A harvester's lifting arm hangs on two rear posts, and its cylinder pulls them forward. This strut props the left post's side.

Measure y rearward and z up from the ground datum. At the top the strut meets the vertical front face, y = 895, of a 60 × 60 cross tie centred at z = 1,120. At the bottom it joins the outer face of a frame rail that is 60 mm high, centred at z = 540, and runs forward to y = -690. Two upright 40 mm legs, at y = 10 and y = 590, share that outer face and may be joined too.

With the arm jammed, the post sees 10 kN forward at z = 1,995. Taken about its foot at z = 570, that is 26 kN level at the tie. Outdoor use; one per machine, 30 a year.

The strut works in compression, so a square tube sawn to length does the job: 40 × 40 × 3 in S235, welded and painted.

I lay it at 21°. From the tie it then runs 1,618 mm along the outer faces of both legs and ends beside the rail. A steeper strut would turn more of the 26 kN into axial load. At 21° the axial load is 26 / cos 21° = 28 kN, and on about 420 mm² that is 66 MPa. The rail holds the tube by one side, 20 mm off its axis. That adds up to 28 × 20 = 560 N m of bending, or about 120 MPa on a section modulus of 4,700 mm³. The worst edge then sees about 186 MPa, still under S235's yield of 235 MPa.

Welding it to both legs cuts the longest free length to 580 / cos 21° = 620 mm. That is about 41 times the section's radius of gyration, so buckling doesn't govern.

The top end is mitred by 21° to sit flat on the tie's upright face. The bottom end is cut square, because it laps the rail's side and needs no fit.

CAD program (build123d, mm):

```python
"""Post strut.

The origin is the middle of the mitred top end, on the tie's front face (the brief's y = 895, z = 1,120).
Here z runs down along the tube toward the rail, and +y is the tube's upper side.
"""

import math
from functools import cache
from build123d import *

CROSS_TUBE = (60, 60, 4)
LEG_TUBE = (40, 40, 3)
FRAME_TOP = 570
FRAME_LOW = FRAME_TOP - CROSS_TUBE[1]
FRAME_Z = (FRAME_TOP + FRAME_LOW) / 2
POST_TIE_Z = 1120
STRUT_ANGLE = 21  # of the long strut, which holds the left post against the cylinder's pull


def sin(degrees):
    return math.sin(math.radians(degrees))


def cos(degrees):
    return math.cos(math.radians(degrees))


def box_tube(w, h, wall):
    with BuildSketch() as section:
        RectangleRounded(w, h, 2 * wall)
        RectangleRounded(w - 2 * wall, h - 2 * wall, wall, mode=Mode.SUBTRACT)
    return section.sketch


def mitre(z, angle, keep):
    """Saws the tube off at z; the cut rises by that angle toward +y."""
    split(bisect_by=Plane((0, 0, z), z_dir=(0, -sin(angle), cos(angle))), keep=keep)


@cache
def make_post_strut():
    with BuildPart() as strut:
        extrude(Plane.XY.offset(-20) * box_tube(*LEG_TUBE), round((POST_TIE_Z - FRAME_Z) / sin(STRUT_ANGLE)) + 20)
        mitre(0, -STRUT_ANGLE, Keep.TOP)
    return strut.part


result = make_post_strut()
```
